Design the front edge of a two-person seat frame.

- Datum: vehicle centre line, x forward from the rear axle, heights from the ground.
- Four 32 mm posts support it from below at x 893, 160 and 450 mm either side of centre.
- Its ends land on two 32 mm deck rails, at x 519, 541 mm either side, height 820. Those rails run 11.6 degrees off square to the vehicle.
- Two seat hinge pads sit on top at x 893, 100 mm either side, at height 836.
- A 25 mm hanger for a shelf joins each side from below at x 735.
- A plastic surround wraps front and sides. Its M6 bolts come through at height 820: 130 and 380 mm either side in front, and at x 760 on each side.
- Load: two 90 kg riders, 1,800 N, possibly all between the middle posts.
- Outdoors; 2,000 a year.

Front edge and both sides can be a single U of tube, which saves two corner joints and gives the surround a round corner to follow. It is S355, 32 × 3 mm, bent twice at 64 mm radius, with both ends notched to the deck rails, then welded and powder coated.

The worst span is the 320 mm between the middle posts. With all 1,800 N at its centre and no help from the neighbouring spans, the moment is 1,800 × 320 / 4 = 144 N·m. Divided by 1,815 mm³ that is 79 MPa, against a yield of 355.

The centre line is at height 820, so the top comes to 836 and the hinge pads lie straight on it. Six 7.5 mm holes take the surround's bolts. They run level through the tube's middle, where bending under the riders' weight stresses it least.

The model, in CadQuery:

```python
"""Seat rail. The origin is where the left leg meets the deck rail's centre line, at x 519, 541 mm left, height 820; x runs forward, y down and z to the left."""

import cadquery as cq

HEAVY = (32, 4, 64)
MAIN = (32, 3, 64)
CLEAR = 7.5
SIDE_Y = 610
SILL_Z = 414
DECK_Z = 820
RAIL_Y = 255
SEAT_X = 893
SEAT_Y = 541
HIP, HEEL = (466, SIDE_Y, 940), (760, SIDE_Y, SILL_Z)
DECK_BEND = (460, RAIL_Y, DECK_Z)
DECK_END = (HIP[0] + (HEEL[0] - HIP[0]) * (DECK_Z - HIP[2]) / (HEEL[2] - HIP[2]), SIDE_Y, DECK_Z)

# The deck rail runs outwards at a slant where the seat rail meets it
run_x, run_y = DECK_END[0] - DECK_BEND[0], DECK_END[1] - DECK_BEND[1]
root_x = DECK_BEND[0] + run_x * (SEAT_Y - RAIL_Y) / run_y

d, wall, bend = MAIN
length = SEAT_X - root_x
width = 2 * SEAT_Y
start = d / 4

# Bent tube, with x along the left leg and z across the seat
path = (
    cq.Workplane("XZ")
    .moveTo(start, 0)
    .lineTo(length - bend, 0)
    .tangentArcPoint((length, -bend), relative=False)
    .lineTo(length, bend - width)
    .tangentArcPoint((length - bend, -width), relative=False)
    .lineTo(start, -width)
)
tube = (
    cq.Workplane("YZ", origin=(start, 0, 0))
    .circle(d / 2)
    .circle(d / 2 - wall)
    .sweep(path)
)

# Notches for the deck rails
for z, side in ((0, 1), (-width, -1)):
    plane = cq.Plane(origin=(0, 0, z), xDir=(0, 1, 0), normal=(run_x, 0, side * run_y))
    tube = tube.cut(cq.Workplane(plane).circle(HEAVY[0] / 2).extrude(55, both=True))

# Holes for the surround's bolts, through the front and through both legs
front_holes = (
    cq.Workplane("YZ", origin=(length, 0, -SEAT_Y))
    .pushPoints([(0, y) for y in (-380, -130, 130, 380)])
    .circle(CLEAR / 2)
    .extrude(d, both=True)
)
side_holes = (
    cq.Workplane("XY", origin=(760 - root_x, 0, -SEAT_Y))
    .circle(CLEAR / 2)
    .extrude(SEAT_Y + d, both=True)
)

result = tube.cut(front_holes).cut(side_holes)
```
